Two equal blocks carry the worm that tilts a welding positioner's head, one at each end of its thread. Dimensions are from the worm's axis and mid-length.

- Mounting face: a flat steel plate, parallel to the worm, 19 mm from its axis. Both blocks must hold the worm at the same height.
- Bush, pressed in: 20 mm bore, 26 mm outside, 15 mm long.
- Thrust ball bearing: 35 mm outside, pressing on the block's inner face, 42 mm from mid-length.
- Load: 1.3 kN along the worm, outward, on one block at a time.
- Gear sector: 72 mm tip radius, its axis square to the mounting face and 83 mm above the worm.
- Opposite the mounting face, the head swings past 21 mm from the worm's axis.
- Dust; grease on the gears.
- 2,000 a year.

Each block turns the worm's thrust into a pull on its foot, and it fits between a gear and a swinging head. I mill it from S235 flat bar. The bush's seat is bored in the same set-up as the foot face, so the 19 mm height repeats from block to block.

- Thickness is 15 mm, the length of the bush.
- The nose reaches 18 mm past the axis. That backs the whole 35 mm thrust bearing and leaves 3 mm to the head.
- Height is 44 mm. The corner nearest the gear is then 74 mm from the gear's axis, 2 mm outside the tips.

Two M6 screws enter the foot at mid-thickness, 30 mm apart, one on each side of the bore. The thrust tips the block about its foot's edge: 1.3 kN x 19 / 7.5 / 2 = 1.6 kN a screw, which an M6 holds. The threads are 8.5 mm deep, and their drilled ends stop 2 mm short of the bore.

The part in FreeCAD (millimetres):

```python
"""Worm block. The worm's axis is z, the foot faces -x, and z = 0 is the inner face, 42 mm from the worm's mid-length."""

import FreeCAD as App
import Part
from FreeCAD import Vector

PITCH = {3: 0.5, 4: 0.7, 5: 0.8, 6: 1, 8: 1.25, 10: 1.5}
CORE = {3: 2.5, 4: 3.3, 5: 4.2, 6: 5, 8: 6.8, 10: 8.5}
SIDE_X = 150
WORM_BUSH = (20, 26, 15)
TILT_X = -125
BLOCK_T = 15
BLOCK_H = 44
BLOCK_NOSE = 18
BLOCK_SCREWS = (-15, 15)
BLOCK_THREAD = 8.5
DOUBLER_T = 6


def tapped(d, x0, x1, y, z):
    """A blind thread from x0 to x1, drilled two pitches further."""
    thread = Part.makeCylinder(d / 2, x1 - x0, Vector(x0, y, z), Vector(1, 0, 0))
    core = Part.makeCylinder(CORE[d] / 2, x1 - x0 + 2 * PITCH[d], Vector(x0, y, z), Vector(1, 0, 0))
    return thread.fuse(core)


BLOCK_FOOT = DOUBLER_T - SIDE_X - TILT_X
BLOCK_OUTLINE = [(BLOCK_FOOT, -BLOCK_H / 2), (BLOCK_NOSE - 6, -BLOCK_H / 2), (BLOCK_NOSE, 6 - BLOCK_H / 2),
                 (BLOCK_NOSE, BLOCK_H / 2 - 6), (BLOCK_NOSE - 6, BLOCK_H / 2), (BLOCK_FOOT, BLOCK_H / 2)]

points = [Vector(x, y, 0) for x, y in BLOCK_OUTLINE]
block = Part.Face(Part.makePolygon(points + points[:1])).extrude(Vector(0, 0, BLOCK_T))
block = block.cut(Part.makeCylinder(WORM_BUSH[1] / 2, BLOCK_T))  # H7 for the bush
for y in BLOCK_SCREWS:
    block = block.cut(tapped(6, BLOCK_FOOT, BLOCK_FOOT + BLOCK_THREAD, y, BLOCK_T / 2))

result = block
Part.show(result)
```
